To imitate a stiff aortic valve, three cushions press a soft vessel inward, and this is a cushion's moving skin. Measured from the vessel's axis, its backing film has an inner face at 25.7 mm radius, is 30 mm long and 36 mm wide across the chord; the two are joined all round. At rest the vessel's outside is at 13.5 mm radius, with a wall of 1.3 mm. Filled with liquid at up to 50 kPa, the three together must leave no more than 0.8 cm² open, a circle of about 5 mm radius. The skin moves slowly, then holds for hours against pulsing water. Forty-five are needed a year.

From the backing to a 5 mm opening, less the vessel's wall, the skin must travel about 19 mm on a free span of only 26 mm. Stretching flat film that far would overload it, so the length is formed in.

Polyether TPU film is vacuum-formed with a 2 mm flat seam, a ridge that just touches the vessel, and a crown dished back by 7.5 mm. Along the vessel this stores about 53 mm of film on the 26 mm span. Unfolded, it can reach at most √(26.5² - 13²) = 23 mm.

The folds have 1.8 mm radii. The sheet starts at 0.8 mm and averages 0.6 mm after forming, with about 0.3 mm expected at the thinnest spots. At 50 kPa and 13 mm radius those carry 0.05 x 13 / 0.3 = 2.2 MPa.

The model, in build123d:

```python
"""Cusp face."""

import functools
import math
from bisect import bisect
from itertools import accumulate
from build123d import *

def sin(angle):
    return math.sin(math.radians(angle))


def cos(angle):
    return math.cos(math.radians(angle))


WAIST_D = 27
FILM = 0.3
CUSP_FILM = 0.6
FOLD_R = 1.8
SNUG = 0.1  # the pockets at rest press this far into the wall
BELT_R, BELT_WIDTH = 26, 30
CUSP_SPAN, CUSP_LENGTH, CUSP_SEAM, CUSP_SIDE_RAMP, CUSP_END_RAMP = 92, BELT_WIDTH, 2, 7, 4.6
CUSP_CROWN_DEPTH, CUSP_CROWN_RAMP, CUSP_CROWN_SIDE = 7.5, 5.5, 3  # the dished crown, its run at the ends, and how far from the side seams it begins
CUSP_R = BELT_R - FILM - CUSP_FILM
CUSP_DEPTH = CUSP_R - WAIST_D / 2 + SNUG
CUSP_HALF = CUSP_R * sin(CUSP_SPAN / 2) - CUSP_SEAM * cos(CUSP_SPAN / 2)  # from a pocket's middle to its side seam


def ramp(at, run, rise):
    """The share of its rise that a wall has reached at that distance from its foot; it is rounded at foot and top."""
    slope = math.atan2(rise - 2 * FOLD_R, run) + math.asin(2 * FOLD_R / math.hypot(run, rise - 2 * FOLD_R))
    near = max(min(at, run - at), 0)
    knee = min(near, FOLD_R * math.sin(slope))
    share = (FOLD_R - math.sqrt(FOLD_R**2 - knee**2) + (near - knee) * math.tan(slope)) / rise
    return share if at < run / 2 else 1 - share


def steps(first, last, count):
    return [first + (last - first) * k / count for k in range(count + 1)]


def spaced(point, first, last, count):
    """Values from first to last that lie evenly along the curve point(value)."""
    fine = steps(first, last, 8 * count)
    points = [point(value) for value in fine]
    run = [0, *accumulate((b - a).length for a, b in zip(points, points[1:]))]
    inner = [(bisect(run, length) - 1, length) for length in steps(0, run[-1], count)[1:-1]]
    return [first, *(fine[k] + (fine[k + 1] - fine[k]) * (length - run[k]) / (run[k + 1] - run[k]) for k, length in inner), last]


def skin(rows, front, within):
    """A smooth face within that distance of rows of points, which looks toward front."""
    face = Face.make_surface_from_array_of_points(rows, tol=within, min_deg=3, max_deg=3)
    return face if face.normal_at(0.5, 0.5).dot(Vector(front)) > 0 else -face


def cusp_face_point(x, along):
    """The inner skin of an aortic pocket: a seam all round, a ridge that reaches the root, and the dished crown."""
    belt, root = math.sqrt(CUSP_R**2 - x**2), CUSP_R - CUSP_DEPTH - x**2 / WAIST_D
    side, end = CUSP_HALF - abs(x), CUSP_LENGTH / 2 - CUSP_SEAM - abs(along)
    pillow = ramp(side, CUSP_SIDE_RAMP, CUSP_DEPTH) * ramp(end, CUSP_END_RAMP, CUSP_DEPTH)
    crown = ramp(side - CUSP_CROWN_SIDE, CUSP_SIDE_RAMP, CUSP_CROWN_DEPTH) * ramp(end - CUSP_END_RAMP, CUSP_CROWN_RAMP, CUSP_CROWN_DEPTH)
    return Vector(x, along, belt - (belt - root) * pillow + CUSP_CROWN_DEPTH * crown)


def cusp_rows(point, count, beyond=1):
    half, end = CUSP_R * sin(CUSP_SPAN / 2) + beyond, CUSP_LENGTH / 2 + beyond
    across = spaced(lambda x: point(x, 0), -half, half, count)
    return [[point(x, along) for x in across] for along in spaced(lambda along: point(0, along), -end, end, count)]


def cusp_skin(rows, within, film):
    with BuildPart() as sheet:
        thicken(skin(rows, (0, 0, 1), within), amount=film)
        Box(2 * CUSP_R * sin(CUSP_SPAN / 2), CUSP_LENGTH, 4 * BELT_R, mode=Mode.INTERSECT)
    return sheet.part


@functools.cache
def make_cusp_face():
    return cusp_skin(cusp_rows(cusp_face_point, 80), 0.05, CUSP_FILM)


result = make_cusp_face()
```
